A camera head hangs on a hollow column that swings in a gimbal ring. Design the column's top piece, which the gimbal holds. Datum: the crossing of the swing axis (y) and the column's axis.

- Two 12 mm pins enter along y from both sides and end 15 mm from the column's axis.
- Each pin has an upright M4 cross thread, 19.5 mm from that axis; its screw comes from above and must pass on the damper's torque, 9 N·m a pin.
- The ring's opening is 52 mm wide along y.
- Four cables of up to 3.5 mm and a 3 mm wire run down inside.
- 54 mm below the datum the next length of column butts on. A sleeve of 44 mm bore covers the last 20 mm; its three M4 screws enter 10 mm above the butt, at 0, 120 and 240° from x.
- Hanging load: 19 kg, 205 N in flight.
- 20 a year.

Round inside and out, this is a lathe part. I turn it from 6061-T6 tube, 50 mm outside with a 30 mm bore. The pins end level with that bore, so no cable rubs on them.

Where the pins enter, two flats bring the width to 48 mm, 2 mm clear of the ring on each side. The wall there is 9 mm. The 4.3 mm hole for the cross screw runs down its middle and leaves 2.3 mm on each side. The screw takes the damper's torque as 9 N·m/12 mm = 0.75 kN.

Both pin holes are reamed in one pass, since two holes out of line would bind the swing.

Below, a spigot of 43.96 mm enters the sleeve with 0.04 mm of play. Its 7 mm wall holds the three M4 threads. The bore's top edge has a 1.5 mm chamfer, because the cables bend over it as the column swings.

The model, in CadQuery:

```python
"""Column head."""

import cadquery as cq

SLIP = 0.04
LEAD = 0.5  # lead-in chamfer
GIMBAL_SIZE = (128, 76, 32)
GIMBAL_BEARING = (12, 15.8, 24, 6)
CROSS_SCREW_AT = 18.5
CROSS_HOLE = 4.3
COLUMN_D = 50
COLUMN_BORE, SPIGOT_D, SPIGOT_L, HEAD_TOP, HEAD_FLATS = 30, 44, 20, 14, 48
JOINTS_Z = (-54, -150)  # where the column's lengths butt, each time inside a sleeve; this piece ends at the first
COLLAR_SCREWS = (0, 120, 240)
BOTH = (1, -1)

HEAD_CROSS_SCREWS = [(0, s * (GIMBAL_SIZE[1] / 2 - CROSS_SCREW_AT)) for s in BOTH]


def spigot_threads(z, turn=0):
    thread = cq.Workplane("YZ", origin=(10, 0, z)).circle(4 / 2).extrude(SPIGOT_D / 2 - 10)
    return [thread.rotate((0, 0, 0), (0, 0, 1), a + turn) for a in COLLAR_SCREWS]


SPIGOT = SPIGOT_D - SLIP

# the turned body: spigot, column and bore
head = (
    cq.Workplane("XY", origin=(0, 0, JOINTS_Z[0]))
    .circle(SPIGOT / 2)
    .extrude(SPIGOT_L)
    .faces("<Z").edges().chamfer(1)
    .faces(">Z").workplane()
    .circle(COLUMN_D / 2)
    .extrude(HEAD_TOP - JOINTS_Z[0] - SPIGOT_L)
    .faces(">Z").edges().chamfer(LEAD)
    .faces(">Z").workplane()
    .hole(COLUMN_BORE)
    .faces(">Z").edges(cq.selectors.RadiusNthSelector(0)).chamfer(1.5)
    .faces("<Z").edges(cq.selectors.RadiusNthSelector(0)).chamfer(LEAD)
)

# flats for the gimbal
flats = (
    cq.Workplane("XY", origin=(0, 0, -10))
    .pushPoints([(0, s * (HEAD_FLATS / 2 + COLUMN_D) / 2) for s in BOTH])
    .rect(2 * COLUMN_D, COLUMN_D - HEAD_FLATS / 2)
    .extrude(HEAD_TOP + 10)
)
head = head.cut(flats)

# bearing bore from flat to flat, with a lead-in at each end
r, y = GIMBAL_BEARING[0] / 2, HEAD_FLATS / 2
bearing_bore = (
    cq.Workplane("XY")
    .polyline([(0, -y), (r + LEAD, -y), (r, -y + LEAD), (r, y - LEAD), (r + LEAD, y), (0, y)])
    .close()
    .revolve(360, (0, 0), (0, 1))
)
head = head.cut(bearing_bore)

cross_holes = (
    cq.Workplane("XY", origin=(0, 0, HEAD_TOP))
    .pushPoints(HEAD_CROSS_SCREWS)
    .circle(CROSS_HOLE / 2)
    .extrude(-2 * HEAD_TOP)
)
head = head.cut(cross_holes)

for thread in spigot_threads(JOINTS_Z[0] + SPIGOT_L / 2):
    head = head.cut(thread)

result = head
```
